When a vacuum pump's cooling jacket is cold, this part shuts its water outlet, and between 45 and 55 °C a wax element pushes it 5 mm down from its seat. The flat seat, in a stainless cover, surrounds a 20 mm bore; level with it is the underside of the element's 13 mm collar, from which an M10 × 1 thread runs 6 mm down. A return spring, 20 mm inside and 24 mm outside, bears on the part 3 mm below the seat with 43 N when shut, and the narrowest bore round the moving part is 31 mm. Air trapped in the jacket must escape even while the outlet is shut, but a slight leak of water does no harm; 1,000 are needed a year.

Since a slight leak is allowed, a plain metal face is enough and no rubber has to last in warm water. I turn the disc from bronze, which does not rust, and tap it M10 × 1 right through, so that it screws up against the element's collar.

Its 25 mm diameter laps the seat by 2.5 mm all round, and the spring presses it there with 43 N / 177 mm² = 0.24 MPa. It also leaves 3 mm to the 31 mm bore, so that the water can pass round the open disc.

The disc is 3 mm thick, with a spigot 19.6 mm wide and 2 mm long below it that centres the spring. A 1.3 mm bleed lets the air out. At 8.2 mm from the axis it lies between the element's collar and the edge of the seat, and comes out through the spigot, where the spring cannot cover it.

The part in OpenSCAD (millimetres):

```openscad
// Thermostat disc. Origin on its seat face; screwed onto the wax element, against its collar. While it is shut, the water bypasses the jacket through another pipe.

$fn = 96;

DISC_D = 25;
DISC_T = 3;
DISC_SPIGOT_H = 2;
BLEED_D = 1.3;
BLEED_R = 8.2;
WAX_THREAD = 10;
RETURN_SPRING_D = 24;
RETURN_WIRE = 2;
eps = 0.01;

spigot = RETURN_SPRING_D - 2 * RETURN_WIRE - 0.4;
bottom = -DISC_T - DISC_SPIGOT_H;

// Revolves a closed profile of [diameter, z] about Z.
module turn(profile) {
    rotate_extrude()
        polygon([for (p = profile) [p[0] / 2, p[1]]]);
}

difference() {
    turn([
        [WAX_THREAD, 0],
        [DISC_D, 0],
        [DISC_D, -DISC_T],
        [spigot, -DISC_T],
        [spigot, bottom],
        [WAX_THREAD, bottom]
    ]);
    translate([0, BLEED_R, bottom - eps])
        cylinder(d = BLEED_D, h = -bottom + 2 * eps);
}
```
